Top cover of a laser gel imager, round its glass bed and lid; 250 a year. (x, y, z): mm from centreline, front, bench.
- Plate below: top z 365, x -104…366, y 36…580; M4 threads (-88, 68/298/476), (354, 298/476), (123, 505), (-22/355, 69).
- Outer walls end at z 364.5; inner faces x ±373 (±370 ahead of y 88), y 5 and 673.5. At the top, the side panels' flanges reach in to x ±368 at y 89…91 and to x ±350 at y 671.5…673.5.
- Shut lid: x -113…375, y 0…492, z 376…438; hinge tongue x -54…316, to y 550, open below at x -21…283 behind y 519.
- Its 6 mm foam, underside z 377.5, needs 1.5 squeeze along a 334 x 340 rectangle round (123, 299).
- Scale frame, 326 x 332, same centre, underside z 365, over a 5.2 deep groove in the plate.
- Hinge blocks, 50 wide: x 11/91/171/251, y 526…549.5. Lid switch (-80, 50) reaches z 369.
- Grips of deck and lid: x -36…371, y -12…33, z 350…396; the lower one ends at z 375 and has a plate, y 0…79, z 370…375.
- Buffer spills, 70% ethanol, 50 N by hand; light-tight.

Spilled buffer finds every joint, so deck, bed rim, left hood and rear ledge are one piece. It is polyurethane, cast in a soft tool and painted, which suits 250 a year at 750 x 675 mm.

The rim is 6 mm wide and tops out at z 379, which squeezes the lid's foam by 1.5 mm. Inside it a 3 mm sill lies in the plate's groove, 2.2 mm under the scale frame, where a foam strip seals. A 4 mm kerb surrounds the hinge holes, which leave 1.5 mm round each block.

Light from behind the lid's tongue comes down these holes, and the 5 mm space between deck and plate would lead it over the plate's edge into the imager. A seat therefore fills that space round the holes, under the whole kerb: x -19…281, y 521…557, z 365…370. The grip's pocket goes right through the cover ahead of y 33.5, and its 0.5 mm gap would let spills and light in. Black silicone sealant fills it when the grip is fitted, and the grip's gap to the front wall below; it must be cut before the cover comes off.

The deck is 5 mm thick on 5 mm seats and clears the lid switch by 1 mm. Castings scatter, so the screw holes are drilled in a jig afterwards. Lips 2.5 mm thick hang 5 mm behind the walls, 1.5 mm clear of them, and stop light at the joint where they run. They leave it open at both rear corners, beyond x ±345 and y 663, on the left at y 86…100 and on the right ahead of y 100, where the panels' flanges, the plate and the grip are in their way. There a strip of soft black foam, 3 mm wide and 1.5 mm thick, is stuck under the cover's edge and closes the 0.5 mm joint. Along the back it lies ahead of y 673.5, so that the rear cover, which is swung in later, doesn't drag it off.

The hood reaches 271 mm beyond the plate. A hand leaning on it closes the 0.5 mm joint, and the walls then carry it.

CAD program (CadQuery, mm):

```python
"""Top cover. Hood, deck, the bed's rim and the rear ledge in one."""

import math
import cadquery as cq

CLEAR = {2: 2.4, 3: 3.4, 4: 4.5, 5: 5.5, 8: 9}  # clearance holes of metric threads
SINK = 2.24  # countersunk head over thread diameter, ISO 10642


def grid(xs, ys):
    return [(x, y) for x in xs for y in ys]


def about(middle, half):
    return middle - half, middle + half


def row(middle, pitch, count):
    return [middle + pitch * (k - (count - 1) / 2) for k in range(count)]


def slab(xs, ys, zs, radius=0):
    """A box between the given faces, its upright edges rounded if there is a radius."""
    spans = xs, ys, zs
    corner = tuple(min(span) for span in spans)
    size = [max(span) - min(span) for span in spans]
    block = cq.Workplane("XY", origin=corner).box(*size, centered=False)
    return block.edges("|Z").fillet(radius) if radius else block


HALF, DEPTH = 375, 675
SEAM, DECK, TOP = 365, 375, 438
WALL, GAP, EDGE = 5, 0.5, 3  # cast wall, shut line, edge radius
NOSE, TAIL = 40, 8  # radii at the front and back of hood and lid
FASCIA_DEPTH = 88
HOOD_X, LEDGE_Y = -115, 498
NOTCH_Y = 557  # back of the lid's notch in the ledge
BOSS = 12
LIP, LIP_H, CAST_PLAY = 2.5, 5, 1.5  # light traps behind the seams, and room for the castings' scatter
GRIP_X, GRIP_Y, GRIP_R = (-36, 371), (-12, 79), 5
BEZEL, BEZEL_SLOPE = 16, 20
GRIP_SCREWS = grid((-22, 355), (69,))
DECK_SCREWS = grid((-88,), (68, 298, 476)) + grid((354,), (298, 476)) + [(123, 505)]
BED_X, BED_Y = 123, 299
RIM, RIM_R, RIM_W, RIM_H, RIM_EDGE = (340, 346), 16, 6, 4, 2
SILL_W = 5
SILL_T = 3
SEAL_SET = 2.2
GUTTER_DEPTH = SEAL_SET + SILL_T
LID_X = (HOOD_X + 2, HALF)
LID_WALL = 4
LID_MID = sum(LID_X) / 2
TONGUE_X = about(LID_MID, 185)
PIVOT_Y = 533
HINGES = row(LID_MID, 80, 4)
HINGE_L = 50
KNUCKLE = 6.5
HINGE_X = HINGES[-1] - LID_MID
BLOCK_T = 10
LUG_Y = -7
KERB_HALF, KERB_Y, KERB_H = HINGE_X + HINGE_L / 2 + WALL, PIVOT_Y + LUG_Y - WALL, 4  # keeps spills out of the deck's holes for the hinges
TRAY_T = 1.5
TRAY_LIP_HALF = 345
REAR = DEPTH - TRAY_T
PANEL_T = 2
GRIP_BACK = 33  # behind this the grips are thin plates


def hump(xs, ys, zs, front, back, edge=EDGE):
    """A block whose top is rounded at the front and the back."""
    block = (
        slab(xs, ys, zs)
        .edges("|X and >Z and <Y").fillet(front)
        .edges("|X and >Z and >Y").fillet(back)
    )
    if edge:
        block = block.faces("|X").edges("not <Z").fillet(edge)
    return block


def bezel(zs):
    """The slice of the raised surround of the grips that lies between two heights."""
    left, right = GRIP_X[0] - BEZEL, GRIP_X[1]
    slope = -GRIP_Y[0] * math.tan(math.radians(BEZEL_SLOPE))
    return (
        cq.Workplane("XY", origin=(0, 0, zs[0]))
        .polyline([
            (left, LID_WALL),
            (left, 0),
            (left + slope, GRIP_Y[0]),
            (right - slope, GRIP_Y[0]),
            (right, 0),
            (right, LID_WALL),
        ])
        .close()
        .extrude(zs[1] - zs[0])
    )


def grip_block(zs, play=0):
    """The slice of both grips that lies between two heights; with play, their room."""
    return slab((GRIP_X[0] - play, GRIP_X[1] + play), (GRIP_Y[0], GRIP_BACK + play), zs)


def grip_plate(play=0):
    """The part of the lower grip that lies in the deck."""
    plate = slab((GRIP_X[0] - play, GRIP_X[1] + play), (0, GRIP_Y[1] + play), (DECK - WALL, DECK))
    return plate.edges("|Z and >Y").fillet(GRIP_R + play)


def rim_block(out, zs):
    """A block whose outline lies so far outside the bed's rim."""
    return slab(about(BED_X, RIM[0] / 2 + out), about(BED_Y, RIM[1] / 2 + out), zs, RIM_R + out)


def rim_band(outer, inner, zs):
    return rim_block(outer, zs).cut(rim_block(inner, zs))


def light_traps(zs, root=0):
    """The top cover's lips behind panels, rear cover and fascia; a root joins them to its wall. Foam closes the joint where they stop."""
    flank, rear, front = HALF - PANEL_T - CAST_PLAY, REAR - CAST_PLAY, WALL + CAST_PLAY
    traps = slab(about(0, TRAY_LIP_HALF), (rear - LIP, rear + root), zs)
    for side in (-1, 1):
        traps = traps.union(slab((side * (flank - LIP), side * (flank + root)), (FASCIA_DEPTH + BOSS, DEPTH - BOSS), zs))
    return (
        traps
        .union(slab((front - HALF, GRIP_X[0] - GAP), (front - root, front + LIP), zs))
        .union(slab((front - root - HALF, front + LIP - HALF), (front - root, FASCIA_DEPTH - PANEL_T), zs))
    )


inner, notch, under = HALF - WALL, about(LID_MID, (TONGUE_X[1] - TONGUE_X[0]) / 2 + 2), DECK - WALL

# deck, hood and rear ledge
cover = (
    slab((HOOD_X - NOSE, HALF), (0, NOTCH_Y), (SEAM, DECK))
    .edges("not <Z").fillet(EDGE)
    .union(hump((-HALF, HOOD_X), (0, DEPTH), (SEAM, TOP), NOSE, TAIL))
    .union(hump((HOOD_X - NOSE, HALF), (LEDGE_Y, DEPTH), (SEAM, TOP), TAIL, TAIL))
)

# seats on the bed plate
seats = (
    slab((GRIP_X[0] - WALL, inner), (WALL, GRIP_Y[1] + WALL), (SEAM, under))
    .union(rim_block(WALL, (SEAM, under)))
    .union(slab(about(LID_MID, KERB_HALF), (KERB_Y, NOTCH_Y), (SEAM, under)))  # stops the light that comes down the hinge holes
    .union(cq.Workplane("XY", origin=(0, 0, SEAM)).pushPoints(DECK_SCREWS).circle(BOSS - EDGE).extrude(WALL))
)

# room inside the casting
room = (
    slab(about(0, inner), (WALL, DEPTH - WALL), (SEAM, under))
    .union(hump((-inner, HOOD_X - WALL), (WALL, DEPTH - WALL), (SEAM, TOP - WALL), NOSE - WALL, TAIL - WALL, 0))
    .union(hump((HOOD_X - NOSE, inner), (LEDGE_Y + WALL, DEPTH - WALL), (SEAM, TOP - WALL), TAIL - WALL, TAIL - WALL, 0))
    .cut(slab((notch[0] - WALL, notch[1] + WALL), (LEDGE_Y, NOTCH_Y + WALL), (under, TOP)))
    .cut(light_traps((SEAM, TOP), PANEL_T))
    .cut(seats)
)

cover = (
    cover.cut(room)
    .union(bezel((SEAM, DECK)))
    .cut(grip_block((SEAM, DECK), GAP))  # sealant fills the gap round the grip
    .cut(grip_plate(GAP))
    .cut(slab(notch, (LEDGE_Y, NOTCH_Y), (DECK, TOP)))
    .union(slab(about(LID_MID, KERB_HALF), (KERB_Y, NOTCH_Y), (DECK, DECK + KERB_H)))
    .cut(rim_block(0, (SEAM, DECK + KERB_H)))
)
for x in HINGES:
    cover = cover.cut(
        slab(
            about(x, HINGE_L / 2 + CAST_PLAY),
            (PIVOT_Y + LUG_Y - CAST_PLAY, PIVOT_Y + KNUCKLE + BLOCK_T + CAST_PLAY),
            (SEAM, DECK + KERB_H),
            1,
        )
    )

# the bed's rim and its sill
sill = SEAM - GUTTER_DEPTH
rim = (
    rim_band(0, -RIM_W, (sill, DECK + RIM_H))
    .faces(">Z").edges().fillet(RIM_EDGE)
    .union(rim_band(0, -RIM_W - SILL_W, (sill, sill + SILL_T)))
)
cover = cover.union(rim).union(light_traps((SEAM - LIP_H, SEAM)))

# drilled in a jig once the casting has shrunk
cover = (
    cover.copyWorkplane(cq.Workplane("XY", origin=(0, 0, DECK)))
    .pushPoints(DECK_SCREWS)
    .cskHole(CLEAR[4], 4 * SINK, 90)
    .pushPoints(GRIP_SCREWS)
    .hole(CLEAR[4])
)

result = cover
```
